Please design the upper half of a concrete mixer's drum. Heights run along the drum's axis from its tilt axis.

It sits on the bowl's flange at 53.5 mm, which is 346 mm in radius. Six M8 screws on 337 mm radius pass through both into a ring gear below, whose teeth have their roots at 39 mm. A pinion reaches up to 36.5 mm. A sponge strip 3 mm thick lies on the flange at 318 to 324 mm radius and should be squeezed to 2 mm.

The bowl's inside radius at the joint is 311.5 mm. The mouth is edged by a welded hoop of 12 mm tube, at 215 mm radius and 405 mm height. Two mixing blades bolt on with M8 at 325 mm height, opposite each other, on a wall leaning in at 36°.

Fixed arms stand at 360 mm radius. On the inner side of one, a fixed guard round the pinion has a wall at 358 mm radius, up to 50 mm height, and two cheeks that reach in from it to about 350 mm radius, up to 37 mm height. Mix pressure reaches 0.15 bar. Slurry must not drip onto the gear. 3,000 a year.

The shape is round, thin and closes inward, which suits spinning in soft DC01 sheet. Pressure asks little of the wall: 0.015 × 311.5/1.5 = 3 MPa at 1.5 mm thickness. The thickness is there for dents and scouring.

From the joint the wall rises straight at 311.5 mm inside radius, turns through a 40 mm shoulder and runs in at 36° to the mouth. The edge is cut at 420 mm diameter, where the hoop is welded on.

The flange lies metal to metal on the bowl's under the six screws. Inside them it steps up by 2 mm, so the strip is squeezed by a fixed amount and carries no load.

Outside, a skirt turns down 13 mm to shed slurry past the joint. It clears the bowl's flange by 5.5 mm, ends 4 mm above the pinion and 3.5 mm above the guard's cheeks, and stays 5 mm inside the guard's wall and 7 mm inside the fixed arms. All screw holes are 9 mm and drilled after spinning.

The part in CadQuery (millimetres):

```python
"""Cone."""

from math import atan2, cos, radians, sin, tan
import cadquery as cq

m8_clear = 9
shell_t = 1.5
drum_r = 311.5
mouth_r, mouth_z, cone_angle, shoulder_r = 215, 405, 36, 40
mouth_tube = 12
skirt_r = 351.5
skirt_h = 13
waist_pcr = 337
waist_screws = 6
gasket_gap = 2
rebate_r = 325
rebate_run = 3
blade_top_z = 325
module = 5
pinion_teeth = 12
shift = 0.3
ring_back = 13
root_gap = 2.5
pinion_tip = module * (pinion_teeth / 2 + 1 + shift)
ring_root = pinion_tip + root_gap
ring_top = ring_root + ring_back
cone_z = ring_top + shell_t


def outline(corners):
    """A face through corners (u, v), or (u, v, radius) where they are rounded."""
    points = [c[:2] for c in corners]
    face = cq.Sketch().polygon(points + points[:1])
    for u, v, radius in (c for c in corners if len(c) == 3):
        face = face.reset().vertices(cq.selectors.NearestToPointSelector((u, v, 0))).fillet(radius)
    return face.reset()


def turned(corners):
    """A half section (radius, height), given by its corners, revolved about z."""
    return cq.Workplane("XZ").placeSketch(outline(corners)).revolve(360, (0, 0, 0), (0, 1, 0))


lip_r = mouth_r - (mouth_tube / 2 + shell_t) * cos(radians(cone_angle))
lip_z = mouth_z - (mouth_tube / 2 + shell_t) * sin(radians(cone_angle))


def cone_radius(z):
    return lip_r + (lip_z - z) * tan(radians(cone_angle))


mouth_cut_d = 2 * (lip_r + shell_t * cos(radians(cone_angle)))
shoulder_z = lip_z - (drum_r - lip_r) / tan(radians(cone_angle))

# The inside of the cone, from the skirt to the mouth, where the hoop's weld covers the edge.
inside = [
    (skirt_r, cone_z - skirt_h),
    (skirt_r, cone_z, 5),
    (rebate_r + rebate_run, cone_z, 4.5),
    (rebate_r, cone_z + gasket_gap, 3),
    (drum_r, cone_z + gasket_gap, 7),
    (drum_r, shoulder_z, shoulder_r),
    (mouth_cut_d / 2, lip_z - (mouth_cut_d / 2 - lip_r) / tan(radians(cone_angle))),
]

# The outside, one sheet thickness away, with concentric bends.
rebate_shift = shell_t * tan(atan2(gasket_gap, rebate_run) / 2)
shoulder_shift = shell_t * tan(radians(cone_angle / 2))
outside = [
    (skirt_r + shell_t, cone_z - skirt_h),
    (skirt_r + shell_t, cone_z + shell_t, 5 + shell_t),
    (rebate_r + rebate_run + rebate_shift, cone_z + shell_t, 4.5 - shell_t),
    (rebate_r + rebate_shift, cone_z + gasket_gap + shell_t, 3 + shell_t),
    (drum_r + shell_t, cone_z + gasket_gap + shell_t, 7 - shell_t),
    (drum_r + shell_t, shoulder_z + shoulder_shift, shoulder_r + shell_t),
    (mouth_cut_d / 2, lip_z + shell_t * sin(radians(cone_angle))),
]

top_seat = cq.Plane(
    origin=(cone_radius(blade_top_z), 0, blade_top_z),
    xDir=(0, 1, 0),
    normal=(cos(radians(cone_angle)), 0, sin(radians(cone_angle))),
)

waist_holes = (
    cq.Workplane("XY", origin=(0, 0, cone_z))
    .polarArray(waist_pcr, 0, 360, waist_screws)
    .circle(m8_clear / 2)
    .extrude(5, both=True)
)
blade_hole = cq.Workplane(top_seat).circle(m8_clear / 2).extrude(5, both=True)

cone = (
    turned(inside + outside[::-1])
    .cut(waist_holes)
    .cut(blade_hole)
    .cut(blade_hole.rotate((0, 0, 0), (0, 0, 1), 180))
)

result = cone
```
